Design the top cover of a palm-size quadcopter. It hides the circuit board and gives the toy its face. Measure from the aircraft's centre at floor level, x forward.

It stands on a domed round frame, 30.4 mm across with its top at z 21.2, and on the roots of four diagonal arms. Beyond them its edge goes down to z 16.5. In front it meets a pointed nose that ends at x 31. The frame's rim has a notch 11 mm wide at each end. In it stands a lug, 5 mm wide, its outer face at x ±14.2 and its underside at z 18.6. The battery slides through below, and needs the room up to z 17.6. Service staff take the cover off by hand, nose first.

Parts on the board reach z 24.1. Propellers sweep overhead from z 29. Two 1.3 mm leads leave under the tail.

A trim strip 1 mm thick lies along the top, up to 11.8 mm wide, with 1.5 mm pegs at x −2 and 6 that reach down to z 24.2. The cover should look metallic grey. We build 100,000 a year.

A light cover with a free-form face and a sprayed finish points to ABS, injection moulded, with walls of about 1.15 mm. The crown stays below z 28, clear of the propellers.

Two hooks hold it, each 0.9 mm thick and catching 0.5 mm under its lug. The tail's hook is 5 mm wide and nearly square, so it holds. The nose's is 3 mm wide with a ramped barb, so a pull at the nose frees the cover. Over about 6 mm of free length the strain is 1.5 × 0.9 × 0.5/6² = 1.9%, which ABS stands for a short snap.

The roof is open above each barb, so the mould forms the hooks without slides, and the trim largely hides the openings. A recess 1 mm deep takes the trim with 0.1 mm of play, and two sockets take its pegs.

The tail is cut to a fork, and its rear wall stops at z 20.2 to let the leads out below. Two slanted eye slots, 5.8 × 1.3 mm seen from above, give the face.

The part in FreeCAD (millimetres):

```python
"""Canopy. The spine is the trim strip along its top."""

import math
import FreeCAD as App
import Part
from FreeCAD import Vector

POD_X, POD_Y = 33.5, 32.5  # rotor axes from the centre
ARM_ANGLE = 45
SEAM = 16.5  # where the canopy ends and the nose begins
LOW_WALL = 1.2
DRAFT = 1.0
LEAN = math.tan(math.radians(DRAFT))
PLAY = 0.1  # on each side of a moulded fit
ARM_TOP = [(-35, 6.0, 21.3), (-5, 3.5, 20.6)]
DISC_R, DECK_Z = 15.2, 21.2
CATCH_X, CATCH_Z, CATCH_W = 14.2, 18.6, 5.0  # a lug on each end of the frame, under which the canopy's hooks catch
BARB = 0.5
HOOKS = {1: (3.0, 0.35), -1: (CATCH_W, 0.05)}  # width and drop of the barb: the tail's holds square, the nose's is a ramp and lets the canopy go
CELL_H = 7.0
CELL_SWELL = 0.7
FLOOR_Z = 8.1
BAY_Z = FLOOR_Z + LOW_WALL
TONGUE_RIB_H = 0.5
CELL_ROOF = BAY_Z + TONGUE_RIB_H + CELL_H + CELL_SWELL + PLAY  # top of the battery's way, with room for swelling; the hooks end just above it
CANOPY = [
    (-24, 25.6, (9.9, 26.6), (10.5, 26.0), (10.9, 24.5), (11.3, 24.0), (11.6, 15.5)),
    (-15, 26.7, (10.0, 27.4), (10.6, 26.7), (11.1, 24.8), (11.6, 24.2), (12.1, 15.5)),
    (-7, 27.3, (9.8, 27.9), (10.5, 27.0), (11.1, 24.8), (11.7, 24.1), (12.6, 15.5)),
    (0, 27.5, (9.1, 27.9), (9.9, 26.9), (10.8, 24.6), (11.6, 23.8), (12.8, 15.5)),
    (8, 27.2, (7.9, 27.4), (8.7, 26.3), (10.1, 23.7), (11.1, 22.8), (12.6, 15.5)),
    (14, 26.4, (6.8, 26.2), (7.6, 25.2), (9.2, 22.1), (10.3, 21.2), (12.0, 15.0)),
    (19, 25.1, (6.1, 24.3), (6.8, 23.4), (8.6, 20.0), (9.6, 19.1), (11.2, 14.0)),
    (23, 23.4, (5.9, 21.6), (6.5, 20.8), (8.0, 18.0), (8.7, 17.1), (10.0, 12.5)),
    (27, 20.9, (5.6, 18.2), (6.1, 17.4), (7.2, 15.0), (7.7, 14.2), (8.6, 10.5)),
    (30, 18.0, (5.0, 14.5), (5.4, 13.8), (6.2, 11.9), (6.6, 11.2), (7.2, 8.5)),
    (32, 15.0, (4.4, 11.4), (4.8, 10.8), (5.4, 9.4), (5.7, 8.8), (6.2, 7.0)),
]
CANOPY_WALL = [(0.5, 1.0), (0.95, 0.55), (1.0, 0.4), (1.0, 0.35), (1.05, 0.5)]  # how far in and down the inside lies at a row's five points, as multiples of the wall
CANOPY_T = 1.15
HORN, NOTCH, TAIL_SILL = (-22.4, 9.9), (-18.7, 5.6), 20.2
EYE, EYE_L, EYE_W, EYE_ANGLE = (17.7, 6.95), 5.8, 1.3, -6
HOOK_X, HOOK_T = CATCH_X + PLAY, 0.9
SPINE_EDGE = [(-18.7, 5.5), (-12.7, 5.9), (-4.7, 5.9), (0.6, 5.4), (8.6, 4.4), (14, 3.3), (19, 2.0)]
SPINE_T = 1.0
SPINE_TIP = -31.3
SPINE_LINE = [(-33, 25.9), (-24, 26.2), (-15, 26.8), (-7, 27.3), (0, 27.5), (8, 27.2), (14, 26.4), (20, 24.8)]
SPINE_PEGS, SPINE_PEG_D, SPINE_PEG_Z = (-2.0, 6.0), 1.5, 24.2
ARM_AT = App.Placement(Vector(POD_X, POD_Y, 0), App.Rotation(Vector(0, 0, 1), ARM_ANGLE))  # the front left arm


def spline(points):
    curve = Part.BSplineCurve()
    curve.interpolate(points)
    return curve.toShape()


def outline(plane, *runs):
    """A closed wire on a plane. A run is a corner, or a list of points: three make an arc, more a spline."""
    runs = [[plane(*p) for p in (run if isinstance(run, list) else [run])] for run in runs]
    edges = []
    for points, following in zip(runs, runs[1:] + runs[:1]):
        if len(points) == 3:
            edges.append(Part.Arc(*points).toShape())
        elif len(points) > 3:
            edges.append(spline(points))
        if (following[0] - points[-1]).Length > 1e-6:
            edges.append(Part.makeLine(points[-1], following[0]))
    return Part.Wire(edges)


def level(z):
    return lambda a, b: Vector(a, b, z)


def arm_station(u):
    return lambda a, b: ARM_AT.multVec(Vector(u, a, b))


def side_view(a, b):
    return Vector(a, 0, b)


def other_side(points):
    """The same run on the other side of the first axis, backward."""
    return [(a, -b) for a, b in reversed(points)]


def even(rows, count):
    """Rows at even steps, on curves that pass through the given ones and never overshoot them."""
    steps = [math.hypot(b[0] - a[0], max(abs(v - u) for u, v in zip(a[1:], b[1:]))) for a, b in zip(rows, rows[1:])]
    rates = [[(v - u) / h for u, v in zip(a, b)] for a, b, h in zip(rows, rows[1:], steps)]
    slopes = [rates[0], *([2 * p * q / (p + q) if p * q > 0 else 0 for p, q in zip(a, b)] for a, b in zip(rates, rates[1:])), rates[-1]]
    out = []
    for i in range(count):
        s, k = i * sum(steps) / (count - 1), 0
        while k < len(steps) - 1 and s > steps[k]:
            s, k = s - steps[k], k + 1
        t, h = s / steps[k], steps[k]
        out.append([(1 + 2 * t) * (1 - t) ** 2 * a + t * (1 - t) ** 2 * h * p + t * t * (3 - 2 * t) * b + t * t * (t - 1) * h * q for a, b, p, q in zip(rows[k], rows[k + 1], slopes[k], slopes[k + 1])])
    return out


def bow(a, middle, b):
    curve = Part.BSplineCurve()
    curve.interpolate(Points=[a, middle, b], Parameters=[0.0, 0.5, 1.0])
    return curve.toShape()


def ridge_section(u, half, top):
    land, crest = SEAM + 0.6, 0.6
    return outline(arm_station(u), (half + 0.03, SEAM), (half, land), [(crest, top - crest / 2), (0, top), (-crest, top - crest / 2)], (-half, land), (-half - 0.03, SEAM))


def dome_section():
    r = DISC_R
    shoulder = [(r - 0.03, SEAM + 0.9), (r - 0.8, 19.2), (12.4, 20.3)]
    return outline(side_view, (0, SEAM), (r, SEAM), shoulder, (11.3, DECK_Z), (0, DECK_Z))


def canopy_section(x, crown, shoulder, bevel, crease, ledge, hem):
    halves = []
    for side in (1, -1):
        s, b, c, l, h = (Vector(x, side * y, z) for y, z in (shoulder, bevel, crease, ledge, hem))
        halves.append([
            Part.makeLine(s, b),
            bow(b, (b + c) * 0.5 - Vector(0, 0.08 * (c.y - b.y), 0), c),
            Part.makeLine(c, l),
            bow(l, (l + h) * 0.5 + Vector(0, 0.15 * (h.y - l.y), 0), h),
        ])
    top = bow(Vector(x, -shoulder[0], shoulder[1]), Vector(x, 0, crown), Vector(x, *shoulder))
    bottom = Part.makeLine(Vector(x, *hem), Vector(x, -hem[0], hem[1]))
    return Part.Wire([top, *halves[0], bottom, *reversed(halves[1])])


def canopy_body(wall=0.0):
    """The canopy's outer body, on past the seam; with a wall, the room inside."""
    rows = []
    for x, crown, *points in CANOPY:
        behind = 0.65 * wall * max(x - 8, 0) / 24  # the nose slopes, so its wall lies behind it too
        inside = [(y - wall * a, z - wall * b) for (y, z), (a, b) in zip(points, CANOPY_WALL)]
        rows.append([x - behind, crown - wall, *(size for point in inside for size in point)])
    sections = [canopy_section(x, crown, *zip(sizes[0::2], sizes[1::2])) for x, crown, *sizes in even(rows, 14)]
    return Part.makeLoft(sections, True, False, False, 8)


def stern(z, ahead=0.0):
    """Plan of what is cut away between the horns."""
    (x0, y0), (x1, y1) = HORN, NOTCH
    side = [(x1 + ahead, y1), (x0 + ahead, y0), (x0 + ahead, 16), (-40, 16)]
    return outline(level(z), *side, *other_side(side))


def spine_plan(z, grow=0.0):
    """The spine's plan on the canopy, on past its stern."""
    edge = [(x + grow * (x == SPINE_EDGE[-1][0]), y + grow) for x, y in SPINE_EDGE]
    rear = (SPINE_TIP - 1, edge[0][1])
    return outline(level(z), rear, edge, other_side(edge), (rear[0], -rear[1]))


def above_spine(drop, top=32):
    """Side view of what lies above the spine's face when that is lowered so far."""
    return outline(side_view, [(x, z - drop) for x, z in SPINE_LINE], (SPINE_LINE[-1][0], top), (SPINE_LINE[0][0], top))


def spine_z(x):
    line = spline([Vector(a, 0, z) for a, z in SPINE_LINE])
    return min(line.discretize(501), key=lambda p: abs(p.x - x)).z


def trough(grow, drop):
    """The recess for the spine, or the wall round it."""
    recess = Part.Face(spine_plan(20, grow)).extrude(Vector(0, 0, 11))
    side = Part.Face(above_spine(drop))
    above = side.extrude(Vector(0, 10, 0)).fuse(side.extrude(Vector(0, -10, 0))).removeSplitter()
    return recess.common(above)


def canopy_room(wall=CANOPY_T):
    room = canopy_body(wall)
    room = room.cut(trough(PLAY + 0.9 * wall, SPINE_T + 0.9 * wall))
    return room.cut(Part.makeLoft([stern(TAIL_SILL, wall + 0.1), stern(30, wall + 0.3)], True, True))


def hook(side):
    width, drop = HOOKS[side]
    x, top = side * HOOK_X, spine_z(side * (HOOK_X + HOOK_T)) - SPINE_T - 0.4
    barb, nose, end = side * (CATCH_X - BARB), CATCH_Z - drop, CELL_ROOF + PLAY
    section = outline(side_view, (x + side * 0.08, top), (x, CATCH_Z + drop * PLAY / BARB), (barb, nose), (barb, end + 0.4), (barb + side * 0.4, end), (x + side * HOOK_T, end), (x + side * (HOOK_T + 0.12), top))
    return Part.Face(section).translated(Vector(0, -width / 2, 0)).extrude(Vector(0, width, 0))


def hook_window(side):
    """Over each barb the roof is open, under the spine, so that the mould needs no slide."""
    (x0, x1), (width, drop) = sorted((side * (HOOK_X + 0.08), side * (HOOK_X - 1.0))), HOOKS[side]
    return Part.makeBox(x1 - x0, width, 12, Vector(x0, -width / 2, CATCH_Z - drop - 0.1))


def eyes():
    pair = []
    for side in (1, -1):
        edge = Part.Ellipse(Vector(0, 0, 0), EYE_L / 2, EYE_W / 2).toShape()
        edge.Placement = App.Placement(Vector(EYE[0], side * EYE[1], SEAM + 1.5), App.Rotation(Vector(0, 0, 1), side * EYE_ANGLE))
        pair.append(Part.Face(Part.Wire([edge])).extrude(Vector(0, 0, 10)))
    return Part.makeCompound(pair)


def frame_under_canopy():
    """The frame's centre and the roots of its arms, on which the canopy's hem lies."""
    centre = Vector(0, 0, 0)
    dome = Part.Face(dome_section()).revolve(centre, Vector(0, 0, 1), 360)
    middle = [(a + b) / 2 for a, b in zip(*ARM_TOP)]
    arm = Part.makeLoft([ridge_section(*ARM_TOP[0]), ridge_section(*middle)], True, True)
    arms = [arm, arm.mirror(centre, Vector(0, 1, 0))]
    arms += [a.rotated(centre, Vector(0, 0, 1), 180) for a in arms]
    return dome.multiFuse(arms)


def make_canopy():
    canopy = canopy_body()
    canopy = canopy.cut(Part.makeBox(80, 40, SEAM, Vector(-40, -20, 0)))
    canopy = canopy.cut(Part.makeLoft([stern(SEAM - 1, -0.1), stern(30, 0.15)], True, True))
    canopy = canopy.cut(canopy_room())
    canopy = canopy.cut(trough(PLAY, SPINE_T))
    canopy = canopy.cut(frame_under_canopy())
    canopy = canopy.cut(eyes())
    # Hooks under the frame's lugs, and sockets for the spine's pegs
    for side in HOOKS:
        canopy = canopy.cut(hook_window(side)).fuse(hook(side))
    for x in SPINE_PEGS:
        seat = spine_z(x) - SPINE_T
        r, h = SPINE_PEG_D / 2 + 1.1, seat - 0.5 - SPINE_PEG_Z
        canopy = canopy.fuse(Part.makeCone(r, r + LEAN * h * 0.6, h, Vector(x, 0, SPINE_PEG_Z)))
        r = SPINE_PEG_D / 2 + PLAY
        socket = Part.makeCylinder(r, h, Vector(x, 0, SPINE_PEG_Z))
        canopy = canopy.cut(socket.fuse(Part.makeCone(r, r + 0.4, 0.8, Vector(x, 0, seat - 0.5))))
    return canopy


result = make_canopy()
Part.show(result)
```
